- Last-resort end stop for a robot's base axis: rides on the column and meets a fixed tooth just beyond ±170°.
- Datum: base axis and floor; x forward, y left, z up.
- Column at 0°: a pocket with round ends, 48.1 × 24.1 mm, long side level, centred on y = 0, z = 306, floor at x = 129. Two M10 threads in the floor, 24 mm apart.
- Below it the column's disc reaches a radius of 163 mm, top at z = 288.
- Tooth on the base: x = −164 to −189, centred on y = 29, 20 mm wide, top at z = 254, with an 8 mm buffer on each side.
- A boss on the base, up to z = 234.7, passes underneath.
- Worst blow: about 620 J. It may ruin the part but not the castings.
- 800 a year.

The part is meant to bend before the castings break, so it is tough S355, milled from one block. A leg 21 mm wide and 24 mm thick hangs down to z = 238. That overlaps the tooth by 16 mm and passes 3.3 mm over the boss.

S355 in a block this thick yields at 335 MPa. Struck 30 mm below its root, the leg yields fully at 24 × 21² / 4 × 335 / 30 = 30 kN, or about 35 kN as the steel hardens. It then takes 620 J in some 18 mm. That is an estimate to be proved by a crash test, and the hook is replaced afterwards.

A boss 37 mm long fills the column's pocket, so the pocket's walls take the blow and the two M10 screws are spared the shear. It also holds the hook at x = 166, 3 mm outside the disc. The leg sits 29.5 mm off centre to match the tooth, so both ends of travel stop at about 171°.

The part in CadQuery (millimetres):

```python
"""Stop hook. Its origin is the middle of the pocket's floor (129, 0, 306 in the brief); here x points left, y up and z forward."""

import cadquery as cq

CLEAR = {3: 3.4, 4: 4.5, 5: 5.5, 6: 6.6, 8: 9, 10: 11, 16: 18}  # ISO 273 medium holes

HOOK_PITCH, HOOK_BOSS_D = 24, 24  # the hook's boss is a tenon in a fitted pocket
HOOK_OUTLINE = [(25, -14, 9), (25, 14, 9), (-18, 14, 10), (-40, -9, 12), (-40, -68, 3), (-19, -68, 3), (-19, -22, 8), (-11, -14, 8)]
HOOK_BOSS, HOOK_T = 37, 24

hook = (
    cq.Workplane("XY", origin=(0, 0, HOOK_BOSS))
    .polyline([(x, y) for x, y, radius in HOOK_OUTLINE])
    .close()
    .extrude(HOOK_T)
)
for x, y, radius in HOOK_OUTLINE:
    corner = cq.selectors.NearestToPointSelector((x, y, HOOK_BOSS + HOOK_T / 2))
    hook = hook.edges(corner).fillet(radius)

boss = cq.Workplane("XY").slot2D(HOOK_PITCH + HOOK_BOSS_D, HOOK_BOSS_D).extrude(HOOK_BOSS)

result = (
    hook.union(boss)
    .faces(">Z")
    .workplane(origin=(0, 0, 0))
    .pushPoints([(HOOK_PITCH / 2, 0), (-HOOK_PITCH / 2, 0)])
    .cboreHole(CLEAR[10], 17.5, 11)
)
```
